This is the outer wall of a frame inside a rubber track's loop; measure x forward and z up from the idler axle's running position. The 20 mm axle, with 37 mm washers, must slide from x = -20 to 35 and come out to the rear, a 28 mm sleeve on the road roller's axle passes through at (255, -38), and an M8 screw at (90, -8) has to point inward to guide the idler's fork. Cross walls meet the plate at x = 170, 214 and 385, a deck lies level with its top at z = 30, and the track's inner face runs at z = ±98. Axle and roller each push up with 770 N, in mud; 400 plates a year.

A flat 5 mm plate of S235, laser-cut, does the whole job. The axle slot is 20.5 mm wide and open at the rear, so the idler slides in complete with its axle. Its round end is centred at x = 37, 2 mm beyond the travel.

The weak place is the finger above the slot, 19.75 mm high. With the axle right back at x = -20, the stress at the slot's end is 770 × 57 / 325 = 135 MPa, which S235 carries.

The roller's sleeve gets a 28.5 mm hole. It floats there, so the welded frame's width needn't be exact. The hole lies low, so a rim of 20 mm radius bulges 6 mm below the straight lower edge and keeps 5.75 mm of metal round it. The M8 hole is drilled and tapped after cutting. A 40 x 6 mm sight slot lies above it.

The part in OpenSCAD (millimetres):

```openscad
// Outer plate, drawn flat about the idler axle's running position: x points forward, y up (the brief's z), and z = 0 is the middle of its thickness.
//
// The roller's sleeve floats in it, so the frame's width needn't be exact.

$fn = 96;

FRAME_T = 5;
PLATE = 6;
CLEAR_20 = 20.5;
TRACK_PITCH = 60;
TRACK_LINKS = 28;
TEETH = 11;
WHEELBASE = (TRACK_LINKS - TEETH) * TRACK_PITCH / 2;
PATH_R = 98;
LUG_R = 130;
SPROCKET_Y = 290;
AXLE_Z = LUG_R;
IDLER_Y = SPROCKET_Y - WHEELBASE;
BASE = 40;
CROSS_Y = [-50, 146];  // middles of the vehicle's two cross tubes; from its datum the idler's axle lies at IDLER_Y
BAY_Y = CROSS_Y[1] + BASE / 2;
FRAME_Z = [78, 160];
FRAME_TAIL = 76;
FRAME_R = 12;
SLIDE = [-20, 35];  // rearward it takes up 40 mm of track, 2.4 %; forward the track comes off
GUIDE_AT = [90, -8];  // ahead of and above the idler's axis
SIGHT_AT = [75, 18];
SIGHT_L = 40;
GUIDE_D = 8;
SPACER_D = 28;
ROLLER_R = 60;
ROLLER_Y = SPROCKET_Y - WHEELBASE / 2;
ROLLER_Z = AXLE_Z - PATH_R + ROLLER_R;
BOSS_RIM = 20;
SLEEVE_HOLE = SPACER_D + 0.5;

// Slot along x, between the centres of its round ends.
module slot(x0, x1, d) {
    hull()
        for (x = [x0, x1])
            translate([x, 0]) circle(d = d);
}

// Rectangle with its two rear corners rounded.
module frame() {
    length = BAY_Y - IDLER_Y + FRAME_TAIL;
    height = FRAME_Z[1] - FRAME_Z[0];
    translate([-FRAME_TAIL, FRAME_Z[0] - AXLE_Z])
        hull() {
            for (y = [FRAME_R, height - FRAME_R])
                translate([FRAME_R, y]) circle(r = FRAME_R);
            translate([FRAME_R, 0]) square([length - FRAME_R, height]);
        }
}

// About the idler's axis. The idler's axle slides in from the rear through the open slot.
module side_plate() {
    roller_at = [ROLLER_Y - IDLER_Y, ROLLER_Z - AXLE_Z];
    difference() {
        union() {
            frame();
            translate(roller_at) circle(r = BOSS_RIM);
        }
        translate(roller_at) circle(d = SLEEVE_HOLE);
        slot(-FRAME_TAIL - CLEAR_20, SLIDE[1] + 2, CLEAR_20);
    }
}

linear_extrude(height = FRAME_T, center = true)
    difference() {
        side_plate();
        translate(SIGHT_AT)
            slot(-(SIGHT_L - PLATE) / 2, (SIGHT_L - PLATE) / 2, PLATE);
        translate(GUIDE_AT) circle(d = GUIDE_D);
    }
```
